We need the floor of a sealed servo case, 50,000 a year, good for IP67. Datum: centre of the underside, z up, +y toward the lead.

It meets the middle case at z=3.9, outline 19.45×40.35 mm. The socket there is 17.8×38.7 and 1.5 deep, with cut corners and a mouth flared by 0.25 mm a side up to z=4.6, and a 0.9 mm cord must seal inside it. A board rests on this cover at z=5.6, from y=-0.9 toward the lead end.

The motor, 16 across at y=-9.45, ends at z=5.7. Its rear boss, 5 across, reaches z=4.7; its terminals reach z=3.9 at x=±5.2. If its glue fails, it must not drop.

Four long 1.7 mm screws with 3 mm heads pass at x=±7.1, y=±17.55, outside the seal. Two short ones with 4 mm washer heads pass at x=±6.45, y=4, inside it, each with an O-ring 3.2 across and 0.7 thick. The short ones thread into two columns of the middle case, 3.6 wide, which end at z=5.6. All heads stay above the underside.

The lead's rubber grommet, an oval 7.3×2.5 before squeezing, leaves through the +y end at z=2.2.

The joint sets the shape. A lip 16.5 mm wide leaves 0.65 mm in the socket for the 0.9 mm cord, about 28% squeeze, and stands on a 0.35 mm step that carries the cord clear of the seam. The lip's top, at z=5.6, is also the board's seat.

Glass-filled nylon is injection moulded with a 1.1 mm floor. Two ribs, 5 mm wide, end at z=5.5, 0.2 mm under the motor; they stand fore and aft of its axis, clear of the terminals. The lip is 14.7 mm wide inside and reaches under the can's edge, where its full height would leave the motor only 0.1 mm. Two mouldings, each 0.1 mm off, can need 0.2 mm: the lip would then press on the motor and hold the joint open. So the lip's top is cut down to z=5.5 within 8.2 mm of the motor's axis, which leaves 0.2 mm there too. The cut stays short of y=-1.2, so the board keeps its whole seat.

All six heads seat at z=1.5 and end 0.6 mm above the underside. The corner screws need plain counterbores. The inner two get a gland 3.4 mm wide and 0.55 mm deep, which squeezes the 0.7 mm ring by 21% while the washer head still bears on its rim.

The outlet is an oval of 7×2.2 mm, 0.15 mm tight all round on the grommet. It runs through a flat pad that fills the base's chamfer, and needs the tool's one slide.

The part in FreeCAD (millimetres):

```python
"""Bottom cover."""

import math
import FreeCAD as App
import Part
from FreeCAD import Vector

WIDTH, LENGTH, CORNER_R = 19.8, 40.7, 1.35
DRAFT, RIB_DRAFT = 0.5, 0.8  # on upright walls and ribs
SEAT_Z = 0.8  # floor of the six screw recesses in the base
BASE_W, BASE_R, BASE_EDGE_Z = 17.1, 0.3, 2.9
CORNER_RECESS_R, SIDE_RECESS_R = 1.65, 2.05
LOWER_SEAM_Z, UPPER_SEAM_Z = 3.9, 23.8
MOTOR_CENTRES = 0.3 * (10 + 50) / 2
OUTPUT_CENTRES = 0.6 * (10 + 26) / 2
OUTPUT_Y = LENGTH / 2 - 10
CENTRE_Y = OUTPUT_Y - OUTPUT_CENTRES
MOTOR_Y = CENTRE_Y - MOTOR_CENTRES
FLOAT = 0.2  # end room between two mouldings, each 0.1 off at most
LEAD_IN = 0.3
LIP_W, LIP_CORNER, LIP_STEP, STEP_PLAY = 16.5, 2.5, 0.35, 0.05
LIP_H, LIP_T, LIP_R, LIP_EDGE, LIP_PLAY = 1.35, 0.9, 1.8, 0.2, 0.1
GLAND_T = 0.65
GLAND_H = 1.15
SCREW_GLAND_D = 3.4
SCREW_GLAND_H = 0.55
SCREW_X, SCREW_Y, SIDE_SCREW_X, SIDE_SCREW_Y, HEAD_Z = 7.1, 17.55, 6.45, 4, 1.5
CLEAR_D = 1.9
COUNTERBORE_D = 3.1
COLUMN_R = 1.8
CORNER_SCREWS = [(sx * SCREW_X, sy * SCREW_Y) for sy in (-1, 1) for sx in (-1, 1)]
SIDE_SCREWS = [(sx * SIDE_SCREW_X, SIDE_SCREW_Y) for sx in (-1, 1)]
WALL = 1.3
FLOOR_T = 1.1
RIB_T = 0.9
ROOM_W = LIP_W + 2 * LIP_PLAY
ROOM_END_Y = (ROOM_W + LENGTH - WIDTH) / 2
DECK_Z = 24.7
PROP_W, PROP_RADIUS, SCREW_PAD_Z = 5, 5.5, 2.9
MOTOR_D, MOTOR_L = 16, 19
BOARD_Z = LOWER_SEAM_Z + LIP_STEP + LIP_H
OUTLET_W, OUTLET_H, OUTLET_PAD_W = 7, 2.2, 9.4
OUTLET_Z = FLOOR_T + OUTLET_H / 2


def lean(height, draft=DRAFT):
    """What a drafted wall gives way over that height."""
    return height * math.tan(math.radians(draft))


def loft(lower, upper):
    return Part.makeLoft([lower, upper], True, True)


def prism(wire, height):
    return Part.Face(wire).extrude(Vector(0, 0, height))


def rounded(corners, radius, z):
    """A closed outline at height z through the given corners, each rounded."""
    points = [Vector(x, y, z) for x, y in corners]
    arcs = []
    for i, p in enumerate(points):
        a = (points[i - 1] - p).normalize()
        b = (points[(i + 1) % len(points)] - p).normalize()
        half = a.getAngle(b) / 2
        setback = radius / math.tan(half)
        middle = (a + b).normalize() * (radius / math.sin(half) - radius)
        arcs.append((p + a * setback, p + middle, p + b * setback))
    edges = []
    for i, (start, middle, end) in enumerate(arcs):
        edges.append(Part.Arc(start, middle, end).toShape())
        edges.append(Part.LineSegment(end, arcs[(i + 1) % len(arcs)][0]).toShape())
    return Part.Wire(edges)


def rectangle(w, l, x=0, y=0):
    """Corners of a rectangle about (x, y)."""
    return [(x + sx * w / 2, y + sy * l / 2) for sx, sy in ((-1, -1), (1, -1), (1, 1), (-1, 1))]


def case_plan(width, radius, z):
    """A rounded rectangle at height z that keeps an even distance from the case's sides and ends."""
    return rounded(rectangle(width, width + LENGTH - WIDTH), radius, z)


def discs(d, z, height, places):
    return [Part.makeCylinder(d / 2, height, Vector(x, y, z)) for x, y in places]


def bar(w, l, z, x, y):
    points = [Vector(px, py, z) for px, py in rectangle(w, l, x, y)]
    return Part.makePolygon(points + points[:1])


def lip_plan(grow, z):
    """The sealing lip's outline, grown all round; its corners are cut to pass inside the long screws."""
    width = LIP_W + 2 * grow
    length = width + LENGTH - WIDTH
    c = (width + length) / 2 - SCREW_X - SCREW_Y + (LIP_CORNER - grow) * math.sqrt(2)
    x, y = width / 2, length / 2
    corners = [(x, c - y), (x, y - c), (x - c, y), (c - x, y), (-x, y - c), (-x, c - y), (c - x, -y), (x - c, -y)]
    return rounded(corners, LIP_R + grow, z)


def side_column(side, r, end_x, z):
    """Round about a short screw, and straight from there toward its wall."""
    x, y = side * SIDE_SCREW_X, SIDE_SCREW_Y
    a, b = Vector(x, y - r, z), Vector(side * end_x, y - r, z)
    c, d = Vector(side * end_x, y + r, z), Vector(x, y + r, z)
    return Part.Wire([
        Part.LineSegment(a, b).toShape(),
        Part.LineSegment(b, c).toShape(),
        Part.LineSegment(c, d).toShape(),
        Part.Arc(d, Vector(x - side * r, y, z), a).toShape(),
    ])


def outlet_plan(y):
    """The cable outlet's oval, facing +y."""
    r = OUTLET_H / 2
    x = OUTLET_W / 2 - r
    a, b = Vector(-x, y, OUTLET_Z - r), Vector(x, y, OUTLET_Z - r)
    c, d = Vector(x, y, OUTLET_Z + r), Vector(-x, y, OUTLET_Z + r)
    return Part.Wire([
        Part.LineSegment(a, b).toShape(),
        Part.Arc(b, Vector(x + r, y, OUTLET_Z), c).toShape(),
        Part.LineSegment(c, d).toShape(),
        Part.Arc(d, Vector(-x - r, y, OUTLET_Z), a).toShape(),
    ])


OUTLET_IN_Y = ROOM_END_Y - LIP_PLAY - LIP_T - lean(BOARD_Z - OUTLET_Z, RIB_DRAFT)
OUTLET_OUT_Y = LENGTH / 2 - lean(UPPER_SEAM_Z - LOWER_SEAM_Z)
OUTLET_WALL = OUTLET_OUT_Y - OUTLET_IN_Y


def make_bottom_cover():
    rim_w, rim_r = WIDTH - 2 * lean(UPPER_SEAM_Z - LOWER_SEAM_Z), CORNER_R - lean(UPPER_SEAM_Z - LOWER_SEAM_Z)
    cover = loft(case_plan(BASE_W, BASE_R, 0), case_plan(rim_w, rim_r, BASE_EDGE_Z))
    cover = cover.fuse(prism(case_plan(rim_w, rim_r, BASE_EDGE_Z), LOWER_SEAM_Z - BASE_EDGE_Z))
    recess_x = SCREW_X + WIDTH / 4 - CORNER_RECESS_R
    recess_y = SCREW_Y + WIDTH / 4 - CORNER_RECESS_R
    for sx in (-1, 1):
        for sy in (-1, 1):
            corners = rectangle(WIDTH / 2, WIDTH / 2, sx * recess_x, sy * recess_y)
            cover = cover.cut(prism(rounded(corners, CORNER_RECESS_R, 0), SEAT_Z))
        cover = cover.cut(prism(side_column(sx, SIDE_RECESS_R, SIDE_SCREW_X + WIDTH / 2, 0), SEAT_Z))

    # sealing lip, hollow and the bosses of the short screws
    grow = GLAND_T + lean(LIP_STEP + GLAND_H / 2) - STEP_PLAY
    step = loft(lip_plan(grow, LOWER_SEAM_Z), lip_plan(grow - lean(LIP_STEP), LOWER_SEAM_Z + LIP_STEP))
    wall = prism(lip_plan(0, LOWER_SEAM_Z), BOARD_Z - LOWER_SEAM_Z)
    wall = wall.makeChamfer(LIP_EDGE, [e for e in wall.Edges if e.CenterOfMass.z > BOARD_Z - 0.01])
    cover = cover.fuse(step).fuse(wall).removeSplitter()
    room_lean = lean(BOARD_Z - FLOOR_T, RIB_DRAFT)
    cover = cover.cut(loft(lip_plan(-LIP_T - room_lean, FLOOR_T), lip_plan(-LIP_T, BOARD_Z)))
    for r, z in ((SIDE_RECESS_R + RIB_T, SCREW_PAD_Z), (COLUMN_R, BOARD_Z)):
        give = lean(z - FLOOR_T, RIB_DRAFT)
        end_x = LIP_W / 2 - LEAD_IN
        for side in (-1, 1):
            column = loft(side_column(side, r, end_x, FLOOR_T), side_column(side, r - give, end_x - give, z))
            cover = cover.fuse(column)
    cover = cover.removeSplitter()

    # the lip's top is cut down where it reaches under the motor's edge, so that it can't hold the joint open
    prop_z = DECK_Z - MOTOR_L - FLOAT
    cover = cover.cut(Part.makeCylinder(MOTOR_D / 2 + FLOAT, FLOAT, Vector(0, MOTOR_Y, prop_z)))

    # two ribs stand 0.2 under the motor, to catch it if its glue lets go
    give = 2 * lean(prop_z - FLOOR_T, RIB_DRAFT)
    prop_t = RIB_T + LIP_PLAY
    for sy in (-1, 1):
        y = MOTOR_Y + sy * PROP_RADIUS
        cover = cover.fuse(loft(bar(PROP_W, prop_t, FLOOR_T, 0, y), bar(PROP_W - give, prop_t - give, prop_z, 0, y)))

    # counterbores, glands of the short screws' seals and holes
    tools = discs(COUNTERBORE_D, SEAT_Z, HEAD_Z - SEAT_Z, CORNER_SCREWS)
    tools += discs(2 * SIDE_RECESS_R, SEAT_Z, HEAD_Z - SEAT_Z, SIDE_SCREWS)
    tools += discs(SCREW_GLAND_D, HEAD_Z, SCREW_GLAND_H, SIDE_SCREWS)
    for x, y in CORNER_SCREWS + SIDE_SCREWS:
        hole_h = BOARD_Z - HEAD_Z
        tools.append(Part.makeCone(CLEAR_D / 2 - lean(hole_h), CLEAR_D / 2, hole_h, Vector(x, y, HEAD_Z)))
    for tool in tools:
        cover = cover.cut(tool)

    # cable outlet, in a flat pad that fills the base's chamfer
    pad_l = WALL + LEAD_IN
    pad = Part.makeBox(OUTLET_PAD_W, pad_l, BASE_EDGE_Z, Vector(-OUTLET_PAD_W / 2, OUTLET_OUT_Y - pad_l, 0))
    cover = cover.fuse(pad).removeSplitter()
    outlet = Part.Face(outlet_plan(OUTLET_IN_Y - OUTLET_W / 4)).extrude(Vector(0, 2 * OUTLET_WALL, 0))
    return cover.cut(outlet).removeSplitter()


result = make_bottom_cover()
Part.show(result)
```
